A toothed belt turns a robot's tool shaft through this wheel, which sits on a rotary nut. The belt has a 3 mm pitch and round GT teeth, is 15 mm wide, and comes from a flanged 18-tooth pinion that must be geared down 4:1.

Take the nut's upper face as zero. Its hub is 43.5 mm across and reaches 12 mm down to a fixed ring, whose screw heads stand 2.2 mm high on a 64 mm circle. Six M5 threads lie in the face on a 36 mm circle, and a 20 mm shaft passes through. The belt's middle runs at +0.3 mm. Another pulley turns above, its lowest edge at +9.5 mm, with screw heads inside a 41 mm circle that reach down to +8 mm. Peak torque is 10 N m. Make 600 a year.

4:1 from 18 teeth gives 72 teeth, 68 mm across the tips. The wheel is sawn from toothed 6061 bar, so no teeth are cut singly, then turned and drilled.

The toothed rim is 16 mm wide for the 15 mm belt and spans the nut's face. A skirt reaches 7.8 mm down over the hub and centres on it. It ends 2 mm above the fixed ring's screw heads. The rim rises 8.2 mm, 1.3 mm short of the pulley above.

A 4 mm web lies on the nut's face and takes six M5 screws, each loaded with 10 / (6 × 0.018) = 93 N at peak. Above it a dish 47 mm across and 4.2 mm deep sinks the 2.75 mm button heads and leaves room for the heads that hang from the upper pulley. The pinion's flanges guide the belt, so this wheel has none. The 22 mm bore clears the shaft by 1 mm all round.

The part in CadQuery (millimetres):

```python
"""Spline pulley."""

import math
import cadquery as cq

CLEAR = {3: 3.4, 4: 4.5, 5: 5.5, 6: 6.6, 8: 9.0, 10: 11.0}
LEAD_IN = 0.5


def polar(r, degrees):
    return r * math.cos(math.radians(degrees)), r * math.sin(math.radians(degrees))


SPLINE_NUT = {"length": 63, "hub": 43.5, "hub_l": 12, "tail": 35, "pcd": 36, "screws": 6}
SECOND_BELT = {"length": 300, "width": 15, "driver": 18, "driven": 72, "z": 262.3}
BELT_PITCH = 3
BELT_LAND = 0.38
TOOTH_DEPTH, TOOTH_R, TOOTH_BLEND = 1.15, 0.87, 0.35  # the belt's round tooth fills the pulley's groove without play
PULLEY_BORE = 22


def pitch_radius(teeth):
    return teeth * BELT_PITCH / (2 * math.pi)


def tip_radius(teeth):
    return pitch_radius(teeth) - BELT_LAND


SPLINE_PULLEY = (7.8, 4, 8.2)
PULLEY_DISH = 47


def seat(d, mouth, floor):
    """A bore with a lead-in at its mouth."""
    way = math.copysign(LEAD_IN, floor - mouth)
    return (
        cq.Workplane("XZ")
        .polyline([(0, mouth), (d / 2 + LEAD_IN, mouth), (d / 2, mouth + way), (d / 2, floor), (0, floor)])
        .close()
        .revolve(360, (0, 0, 0), (0, 1, 0))
    )


def pulley_section(teeth, z):
    """Round grooves with blended tips; a tooth stands at the angle 0."""
    r = tip_radius(teeth)
    groove_r = r - TOOTH_DEPTH + TOOTH_R  # where the grooves' centres lie
    blend_r = r - TOOTH_BLEND  # where the blends' centres lie
    reach = TOOTH_R + TOOTH_BLEND
    half = 180 / teeth
    # angle between the centres of a groove and its blend
    b = math.degrees(math.acos((groove_r**2 + blend_r**2 - reach**2) / (2 * groove_r * blend_r)))

    def groove_edge(groove, side):
        """The point where a groove runs into its blend."""
        gx, gy = polar(groove_r, groove)
        bx, by = polar(blend_r, groove + side * b)
        t = TOOTH_R / reach
        return gx + t * (bx - gx), gy + t * (by - gy)

    section = cq.Workplane("XY", origin=(0, 0, z)).moveTo(*polar(r, b - half))
    for k in range(teeth):
        tooth = 360 * k / teeth
        groove = tooth + half
        section = (
            section.threePointArc(polar(r, tooth), polar(r, groove - b))
            .tangentArcPoint(groove_edge(groove, -1), relative=False)
            .threePointArc(polar(r - TOOTH_DEPTH, groove), groove_edge(groove, 1))
            .tangentArcPoint(polar(r, groove + b), relative=False)
        )
    return section.close()


def pulley_holes(nut, web):
    return cq.Workplane("XY").polarArray(nut["pcd"] / 2, 0, 360, nut["screws"]).circle(CLEAR[5] / 2).extrude(web)


def nut_pulley(belt, nut, skirt, web, height):
    """The web lies on the nut's face at z = 0, and the skirt centres on its hub."""
    pulley = (
        pulley_section(belt["driven"], -skirt)
        .extrude(skirt + height)
        .cut(seat(nut["hub"], -skirt, 0))
        .cut(cq.Workplane("XY").circle(PULLEY_BORE / 2).extrude(height))
    )
    if height > web:
        pulley = pulley.cut(seat(PULLEY_DISH, height, web))
    return pulley.cut(pulley_holes(nut, web))


result = nut_pulley(SECOND_BELT, SPLINE_NUT, *SPLINE_PULLEY)
```
